Design the winding for one stator tooth of a 24 V torque motor. Take the motor's axis and the steel stack's end faces as datums.

The insulated tooth is 2.4 mm wide and 10.2 mm high, 0.2 mm of that over each end face of the steel, where its edges are rounded to 0.35 mm. It is free from 30.95 to 39.5 mm radius and ends in a wider tip, so nothing slides on from outside. Its neighbours stand 10 degrees away and carry windings of the same size.

The drive's voltage calls for 30 turns, clockwise from the start as seen from outside. Resistance may be 0.10 ohm at most at 20 °C. Current is 2.5 A continuously and 6.5 A for seconds.

Both ends must leave over the lower end face, within 33 mm radius, where the connecting wires run. These are the same wire, uncut from coil to coil, and are drawn separately from 0.35 mm above that face. Stay within 1.5 mm of each steel end face. We need 180,000 a year.

The tip rules out a ready-made coil, so the wire is formed round the tooth, turn by turn. The gauge follows from resistance and room. Enamelled copper of 0.40 mm would give about 0.11 ohm. With 0.50 mm wire, two layers hold only 28 turns. Wire of 0.45 mm, 0.49 mm over its enamel, gives 0.83 m × 0.0172 / 0.159 = 0.09 ohm.

Sixteen turns run out to the tip and fourteen come back over them. Two layers bring both ends to the root, at 31.3 and 32.3 mm radius, one on each side of the tooth, and both leave downward. With an odd number of layers the finish would be stranded at the tip.

Each turn runs square to the tooth and steps outward, or back, in its two upper bends. The first layer bends at 1 mm radius. The coil is 4.4 mm wide, leaves at least 1.2 mm to its neighbour, and rises 1.3 mm over each steel face.

The part in CadQuery (millimetres):

```python
"""Coil. Two layers of wire round one tooth; start and finish both leave downward."""

from math import cos, radians, sin
import cadquery as cq

SHEET = 0.35
SHEETS = 28
STACK_H = SHEETS * SHEET
WIRE = 0.45  # IEC 60317 winding wire, class 155, drawn without its enamel
WIRE_PITCH = 0.49  # the wire over its grade 1 enamel, at its largest
LAYER_TURNS = (16, 14)  # 30 turns: out to the tip, and back to where the slot narrows
FIRST_TURN_R = 31.3  # leaves 0.1 at each end of the tooth for the coat's scatter
LEG_Y = 1.5  # first layer, from the tooth's middle to the wire's
END_TURN_RISE = 0.6  # first layer, from the stack's face to the wire's middle; even and flat
END_TURN_BEND = 1
COIL_END_Z = 0.35  # where the drawn coil ends, above the stack's underside; the wire itself runs on


def coil_corners(hand):
    """Corners of a coil's centre line round the tooth on +x, each with its bend radius. hand: 1 or -1."""
    corners, x = [], FIRST_TURN_R
    for layer, (turns, step) in enumerate(zip(LAYER_TURNS, (WIRE_PITCH, -WIRE_PITCH))):
        y, rise, bend = (size + layer * WIRE_PITCH for size in (LEG_Y, END_TURN_RISE, END_TURN_BEND))
        for _ in range(turns):  # each of the two upper bends steps on by half a wire
            turn = [(x, -hand * y, -rise), (x + step / 2, -hand * y, STACK_H + rise), (x + step, hand * y, STACK_H + rise), (x + step, hand * y, -rise)]
            corners += [(cq.Vector(corner), bend) for corner in turn]
            x += step
    climb = 4 * LAYER_TURNS[0] - 1  # the first layer's last corner drops to the level of the second
    corners[climb] = (corners[climb][0] - cq.Vector(0, 0, WIRE_PITCH), END_TURN_BEND)
    for end in (0, -1):
        corners[end] = (cq.Vector(corners[end][0].x, corners[end][0].y, COIL_END_Z), 0)
    return corners


def coil_path(hand):
    """Straights square to the tooth, joined by quarter bends; the upper ones are helical."""
    corners = coil_corners(hand)
    edges, here = [], corners[0][0]
    for (before, _), (corner, bend), (after, _) in zip(corners, corners[1:], corners[2:]):
        coming, going = (cq.Vector(0, run.y, run.z).normalized() for run in (corner - before, after - corner))
        traverse = cq.Vector(corner.x - before.x, 0, 0)
        start = corner - traverse - coming * bend
        arc = [start + (coming * sin(radians(a)) + going * (1 - cos(radians(a)))) * bend + traverse * (a / 90) for a in (0, 30, 60, 90)]
        edges.append(cq.Edge.makeLine(here, start))
        edges.append(cq.Edge.makeSpline(arc, tangents=[coming, going], scale=False) if traverse.x else cq.Edge.makeTangentArc(start, coming, arc[-1]))
        here = arc[-1]
    return cq.Wire.assembleEdges([*edges, cq.Edge.makeLine(here, corners[-1][0])])


hand = 1

path = coil_path(hand)
result = (
    cq.Workplane("XY", origin=path.startPoint().toTuple())
    .circle(WIRE / 2)
    .sweep(path, transition="transformed")
)
```
